- Screen between the equipment frame of a driverless stacker and its moving mast and chains. It keeps hands and loose cables out.
- Datum: the truck's deck; sideways from the middle.
- Above, it is screwed to the rear face of a cross rail whose middle is 755 mm over the deck and which is 30 mm high: two M6 at ±200 mm.
- Below, it is screwed to an angle on the deck: two M6 at ±80 mm, 28 mm up.
- Frame bars at both sides leave 580 mm between them. They are 30 mm high and level with the cross rail; below them the sides are open.
- The frame's posts stand 72 mm ahead of the screen, 560 mm apart, and begin 130 mm over the deck. Below them the mast's fixed rails stand 112 mm ahead.
- Five cables cross the deck beneath the screen, and need 12 mm.
- It may be knocked by elbows and tools, and must not splinter. Temperature 5 to 40 °C.
- It comes off for mast service. 100 a year.

Polycarbonate sheet, 3 mm thick, takes a knock without splintering, needs no paint and is light enough to lift off with one hand. Sheet steel would guard as well, but would be heavier and could rattle against the frame.

The panel is 566 mm wide, which leaves 7 mm to the bars at each side. It starts 12 mm over the deck and ends flush with the top of the cross rail, 758 mm higher. The corners are rounded to 10 mm, so that they neither scratch nor start a crack.

The four holes are 8 mm for M6 screws. Polycarbonate grows about 0.065 mm per metre and degree. Over the 727 mm between the upper and lower screws, 35 degrees make 1.7 mm, and the holes allow 2. Tight holes would bow the sheet or crack it at the screws.

It is cut flat in one operation, with no bends.

The screen alone does not keep hands out at its sides: below the bars, an arm passes through the 72 mm between its edge and the post, and reaches the moving mast. The frame's designer is therefore asked to give each post, before the truck is used, a flat strip of the same sheet on its inner face, held by three M6 screws in the post's slot. It is 106 mm wide, from 2 mm ahead of the screen to 4 mm short of the mast's fixed rail, and runs from 12 mm over the deck to 5 mm under the cross rail. Wings bent from the screen itself would close the gap too, but it could then not come off for mast service: a computer shelf stands 5 mm behind it, and the wings would catch under the cross rail.

So the screen stays flat, and lifts out upward between shelf and rail, leant back a little to pass the mast's tie band. The strips bar the way from the sides to the heads of its lower screws, which face the mast. The angle is therefore unscrewed from the deck first, and the screen raised by 100 mm, to reach them under its edge.

The part in CadQuery (millimetres):

```python
"""Mast guard, drawn flat: x is sideways from the truck's middle, y the height over the floor, with the deck at 800; its rear face is z = 0."""

import cadquery as cq

SHEET_3 = 3.04
SIDES = (-1, 1)  # right (near) and left (far)
DECK_Z = 800
TIE_Z = 1555
GUARD_Y = 283
GUARD_Z0 = DECK_Z + 12
GUARD_SCREW_YS = (-80, 80)

guard = (
    cq.Workplane("XY")
    .box(2 * GUARD_Y, TIE_Z + 15 - GUARD_Z0, SHEET_3, centered=(True, False, False))
    .translate((0, GUARD_Z0, 0))
    .edges("|Z")
    .fillet(10)
)
holes = (
    cq.Workplane("XY")
    .pushPoints([(s * 200, TIE_Z) for s in SIDES] + [(y, DECK_Z + 28) for y in GUARD_SCREW_YS])
    .circle(8 / 2)
    .extrude(SHEET_3)
)

result = guard.cut(holes)
```
